The upper and lower skins of a small aircraft's centre wing, both 1.3 mm polycarbonate, meet edge to edge along the leading edge. This part backs that joint from inside and lines the upper skin up while it is being bonded. Distances run aft from the leading edge and sideways from the centreline. The inner ribs begin at 15 mm aft, and the end ribs' inner faces stand at 605 mm on each side. The chord is 540 mm, constant, with a round nose. The joint sees up to 1.3 kPa of air load and skin temperatures up to 55 °C. One goes into each of 20 aircraft a year.

An edge joint between two 1.3 mm sheets has almost no glue area, so the strip turns it into a lap joint. It follows the inside of the nose, 0.15 mm under the skins for the glue line, and reaches 14 mm aft on both flanks, 1 mm short of the ribs.

It is vacuum formed from polycarbonate, the skins' own material, so that strip and skins grow together in the sun and the bond isn't sheared. At 0.75 mm it is thinner than the skins and gives a little as the upper skin slides over it.

The strip is bonded into the lower skin first. Its upper flank then stands up as a guide for the other half. It is one piece, 1204 mm long, and stops 3 mm short of each end rib, so those ribs can keep their full nose.

The part in CadQuery (millimetres):

```python
"""Centre nose strip."""

import math
import cadquery as cq

BOND = 0.15  # glue line
LAP = 12  # of a strip on each side of a bonded seam
PLY = 6
ROOT_CHORD = 540
TIP_CHORD = 300
CENTRE_HALF = 616
THICKNESS, CAMBER, BELLY_SLOPE, EDGE = 0.118, 0.032, 0.035, 1.4  # a flat-bottomed section
SKIN = 1.3
FLAP_CHORD = 80
NOSE_STRIP = 0.75
BOOM_X = 576
SOCKET_D = 57


def spread(a, b, steps):
    return [a + (b - a) * k / steps for k in range(steps + 1)]


def wing_top(y, chord):
    """Height of the upper surface over the chord; at the hinge line it is the same for every chord."""
    def plain(y, chord):
        u = y / chord
        half = 5 * THICKNESS * (0.2969 * u ** 0.5 - 0.126 * u - 0.3516 * u ** 2 + 0.2843 * u ** 3 - 0.1036 * u ** 4)
        return chord * (half + CAMBER * 4.6 * u * (1 - u) * (1 - 0.3 * u)) + EDGE * u
    if chord < TIP_CHORD:
        return wing_top(y * TIP_CHORD / chord, TIP_CHORD) * chord / TIP_CHORD + EDGE * y / chord * (1 - chord / TIP_CHORD)
    hinge = chord - FLAP_CHORD
    lift = plain(ROOT_CHORD - FLAP_CHORD, ROOT_CHORD) - plain(hinge, chord)
    return plain(y, chord) + lift * ((y / hinge) ** 2 if y < hinge else (chord - y) / FLAP_CHORD)


def flat_flank(y, chord, slope, nose):
    """A flank that is flat behind its round nose."""
    return (EDGE + slope * (chord - y)) * math.sqrt(1 - max(1 - y / (nose * chord), 0) ** 2)


def wing_foil(chord):
    return lambda y: wing_top(y, chord), lambda y: -flat_flank(y, chord, BELLY_SLOPE, 0.2)


def flank_points(height, end, depth, steps=28):
    """(y, z) along one flank from the nose to end, depth under the surface."""
    points = [(depth, 0)]
    for y in (end * t ** 2.4 for t in spread(0, 1, steps)[1:]):
        slope = (height(y) - height(y * 0.999)) / (y * 0.001)
        inward = depth * math.copysign(1, height(y)) / math.hypot(1, slope)
        points.append((y + inward * slope, height(y) - inward))
    return points[:-1] + [(end, points[-1][1] + slope * (end - points[-1][0]))]


NOSE_LAP = LAP + 2


def nose_body(foil, chord, half, depth):
    """The front of a wing of even section."""
    upper, lower = (flank_points(height, 0.08 * chord, depth) for height in foil)
    return (
        cq.Workplane("YZ", origin=(-half, 0, 0))
        .spline(upper, parameters=list(range(len(upper))))
        .spline(lower, parameters=list(range(len(lower))))
        .lineTo(*upper[-1])
        .wire()
        .extrude(2 * half)
    )


def nose_strip(body, start, end):
    """Lies inside a leading edge: bonded into the lower skin, it stands up and guides the upper one, which is bonded over it."""
    block = cq.Workplane("XY").box(end - start, NOSE_LAP + 5, 100, centered=False).translate((start, -5, -50))
    return body(SKIN + BOND).intersect(block).cut(body(SKIN + BOND + NOSE_STRIP))


END_RIB = BOOM_X + SOCKET_D / 2 + 0.3 + BOND + PLY / 2

half = END_RIB - PLY

result = nose_strip(lambda depth: nose_body(wing_foil(ROOT_CHORD), ROOT_CHORD, CENTRE_HALF, depth), -half, half)
```
